An ultrasonic transducer has to glide over steel on a film of water, across weld seams 3 mm high, in both directions. The shoe holds it and takes the wear.

Datum: the shoe's rocking axis, at its middle.
- Two ears 20 mm apart carry it, on 2 mm pivot points that reach in to 8.25 mm from the middle.
- It rocks 10° each way, and stops on its carrier: a foot 1.7 mm above the axis, with its edge 16.8 ahead, and a heel 7.9 ahead.
- Steel skis beside it reach 2 mm below the axis and must clear the seams.
- The transducer is 10 mm across and 12.6 long under a head 12 across. Its face must not touch the steel.
- Water comes by a hose barb with an M3 thread, at 0.2 bar.
- Pressed down with about 13 N. In a jam of 500 N it may give, to save the arms.
- 150 a year, and spares.

This is the piece meant to wear out, so it is a single block of acetal, milled from plate: slippery, cheap and harmless to paint.

The sole lies 7 mm below the axis, which holds the skis 5 mm off the steel. It is 20 mm long. Drag acts 7 mm under the pivots and the sole reaches 10 mm ahead of them, so friction would have to pass 10/7 before the shoe dug in. Ramps at both ends rise 5 mm at 35°, above any 3 mm seam.

The transducer's head rests on the tower and sets its face back by 0.4 mm. Wear must not use all of that: at 0.4 mm the pool is gone and the face rubs on the steel. Change the shoe at 0.2 mm of wear, when the pool is only 0.2 mm deep. A pool 16.4 mm square and 0.4 deep surrounds the face; the M3 inlet feeds it, and water leaves under the rim. A set screw from behind holds the transducer.

At 19.6 mm wide it has 0.2 mm each side. In a jam, 250 N on each pivot's 2 by 1.55 mm is 80 N/mm², which crushes acetal: the shoe gives first.

CAD program (CadQuery, mm):

```python
"""Wear shoe. Rides over welds on its ramps, and holds a film of running water under the transducer."""

from math import radians, tan
import cadquery as cq

SIDES = (1, -1)  # right, left
PITCH = {2: 0.4, 2.5: 0.45, 3: 0.5, 4: 0.7, 5: 0.8, 6: 1, 8: 1.25, 10: 1.5}
SHOE_W, SHOE_SOLE, SHOE_RAMP, SHOE_DECK, SHOE_TOWER = 19.6, (10, -7), (5, 35), -1.2, (-7, 10, 6)  # sole: half length, z; ramp: high, angle; tower: front, back, top
WATER_GAP, WATER_POOL, WATER_INLET, TRANSDUCER, TRANSDUCER_SCREW_Z = 0.4, 16.4, (-6.3, 6.6), (10, 12, 4), 2.5  # transducer: across, its head across and high


(half, sole), (rise, angle), (near, far, top) = SHOE_SOLE, SHOE_RAMP, SHOE_TOWER
toe = [(half, sole), (half + rise / tan(radians(angle)), sole + rise), (half + rise / tan(radians(angle)), SHOE_DECK)]
shoe = (
    cq.Workplane("YZ")
    .polyline([*toe, (far, SHOE_DECK), (far, top), (near, top), (near, SHOE_DECK), *[(-y, z) for y, z in toe[::-1]]])
    .close()
    .extrude(SHOE_W / 2, both=True)
)
pool = (
    cq.Workplane("XY", origin=(0, 0, sole))
    .rect(WATER_POOL, WATER_POOL)
    .extrude(WATER_GAP)
    .edges("|Z")
    .fillet(2)
)
shoe = (
    shoe.cut(pool)
    .copyWorkplane(cq.Workplane("XY", origin=(0, 0, top)))
    .pushPoints([(0, 0)])
    .hole(TRANSDUCER[0] + 0.1)
    .pushPoints([WATER_INLET])
    .cboreHole(3 - PITCH[3], 3, 5)
    .copyWorkplane(cq.Workplane("ZX", origin=(0, far, TRANSDUCER_SCREW_Z)))
    .pushPoints([(0, 0)])
    .hole(3, far)
)
for s in SIDES:
    shoe = shoe.cut(cq.Workplane("YZ", origin=(s * SHOE_W / 2, 0, 0)).circle(2.1 / 2).extrude(-s * 2.2))

result = shoe
```
